This bracket joins a gas strut to a cabinet flap. From the pivot's axis, the flap's face is 14 mm away. The pin has a 4.3 mm neck to be riveted through the bracket and a 5.7 mm shoulder that bears on it; the strut's 15 mm tube starts 9.5 mm from the axis, its centre line 1.65 mm off the shoulder's end face. The strut swings from 8° to 117° against the flap and pushes with up to 223 N, for 20,000 cycles. Two 4 mm pan-head screws sit 28 mm apart, and the fitter wants to slide the bracket along that line first. Sideways, it must stay within 14 mm of the tube's centre line. Seen in a kitchen; 500,000 a year.

An angle bent from strip gives a foot for the flap and an ear for the pin in one progressive die. I take 2.5 mm S355, plated bright, since the load reverses its lever with every opening.

The ear is 15 mm wide and round about the pivot, so it clears the tube's end by 2 mm as it turns. At its root, in-plane bending is 223 × 12.75 / 94 mm³ = 30 MPa. The foot, 41 × 15.5 mm, lies under the tube and reaches 12.35 mm from its centre line. It would touch the tube only at −11° or 191°.

Two 4.2 mm holes stand 28 mm apart, and an 18 mm slot parallel to their line takes the first, sliding screw. Reliefs 2.5 mm wide flank the ear and reach just past the 2 mm bend, so the sheet doesn't tear there. The 5.15 mm necks between reliefs and slot are the weak spot; they need a fatigue test.

The model, in FreeCAD:

```python
"""Door bracket. Origin on the underside, below the pivot, in the plane of the ear's inner face."""

import FreeCAD as App
import Part
from FreeCAD import Vector

axis_z = 14
rivet_hole = 4.5
door_t, bend_r = 2.5, 2  # the necks between notches and slot carry the ear's whole moment
foot_len, foot_w, foot_back, foot_r, lobe_r, notch_r = 41, 15.5, 1.5, 2.5, 6, 2.5
door_pitch, door_hole_y = 28, -4  # 28 mm pitch of aluminium door frames
door_slot_len, door_slot_w, door_slot_y = 18, 4.2, -9.4  # holes and slot take 3.5 or 4 mm pan-head screws
ear_w, notch_w, notch_y = 15, 2.5, -1.1  # the reliefs are a punch's width and reach past the bend

notch_x = (ear_w + notch_w) / 2
notch_out = ear_w / 2 + notch_w


def prism(parts, height):
    return Part.Face(Part.Wire(parts)).extrude(Vector(0, 0, height))


def arc(a, b, c):
    return Part.Arc(Vector(*a), Vector(*b), Vector(*c)).toShape()


def upright_edges(plate):
    return [e for e in plate.Edges if e.BoundBox.ZLength > door_t / 2]


def nearest_edge(shape, point):
    return min(shape.Edges, key=lambda e: e.CenterOfMass.distanceToPoint(point))


notches = prism(
    [
        Part.makePolygon([
            Vector(notch_out, 0, 0),
            Vector(notch_out, foot_w, 0),
            Vector(-notch_out, foot_w, 0),
            Vector(-notch_out, 0, 0),
        ]),
        arc((-notch_out, 0, 0), (-notch_x, -notch_w / 2, 0), (-ear_w / 2, 0, 0)),
        Part.makeLine(Vector(-ear_w / 2, 0, 0), Vector(ear_w / 2, 0, 0)),
        arc((ear_w / 2, 0, 0), (notch_x, -notch_w / 2, 0), (notch_out, 0, 0)),
    ],
    door_t,
)
notches.translate(Vector(0, notch_y, 0))

foot = Part.makeBox(foot_len, foot_w, door_t, Vector(-foot_len / 2, foot_back - foot_w, 0))
foot = foot.makeFillet(lobe_r, [e for e in upright_edges(foot) if e.CenterOfMass.y > 0])
foot = foot.makeFillet(foot_r, [e for e in upright_edges(foot) if e.CenterOfMass.y < -foot_w / 2])
foot = foot.cut(notches)
foot = foot.makeFillet(
    notch_r,
    [e for e in upright_edges(foot) if e.CenterOfMass.y > 0 and abs(e.CenterOfMass.x) < notch_x + notch_w],
)

slot_x, slot_r = (door_slot_len - door_slot_w) / 2, door_slot_w / 2
slot = prism(
    [
        Part.makeLine(Vector(-slot_x, -slot_r, 0), Vector(slot_x, -slot_r, 0)),
        arc((slot_x, -slot_r, 0), (door_slot_len / 2, 0, 0), (slot_x, slot_r, 0)),
        Part.makeLine(Vector(slot_x, slot_r, 0), Vector(-slot_x, slot_r, 0)),
        arc((-slot_x, slot_r, 0), (-door_slot_len / 2, 0, 0), (-slot_x, -slot_r, 0)),
    ],
    3 * door_t,
)
slot.translate(Vector(0, door_slot_y, -door_t))
foot = foot.cut(slot)
for x in (-door_pitch / 2, door_pitch / 2):
    foot = foot.cut(Part.makeCylinder(door_slot_w / 2, 3 * door_t, Vector(x, door_hole_y, -door_t)))

profile = [(door_hole_y, 0), (door_t, 0), (door_t, axis_z), (0, axis_z), (0, door_t), (door_hole_y, door_t)]
points = [Vector(-ear_w / 2, y, z) for y, z in profile]
bend = Part.Face(Part.makePolygon(points + points[:1])).extrude(Vector(ear_w, 0, 0))
bend = bend.makeFillet(bend_r + door_t, [nearest_edge(bend, Vector(0, door_t, 0))])
bend = bend.makeFillet(bend_r, [nearest_edge(bend, Vector(0, 0, door_t))])

ear = Part.makeCylinder(ear_w / 2, door_t, Vector(0, 0, axis_z), Vector(0, 1, 0))
rivet = Part.makeCylinder(rivet_hole / 2, 4 * door_t, Vector(0, -2 * door_t, axis_z), Vector(0, 1, 0))

result = foot.fuse(bend).fuse(ear).cut(rivet).removeSplitter()
Part.show(result)
```
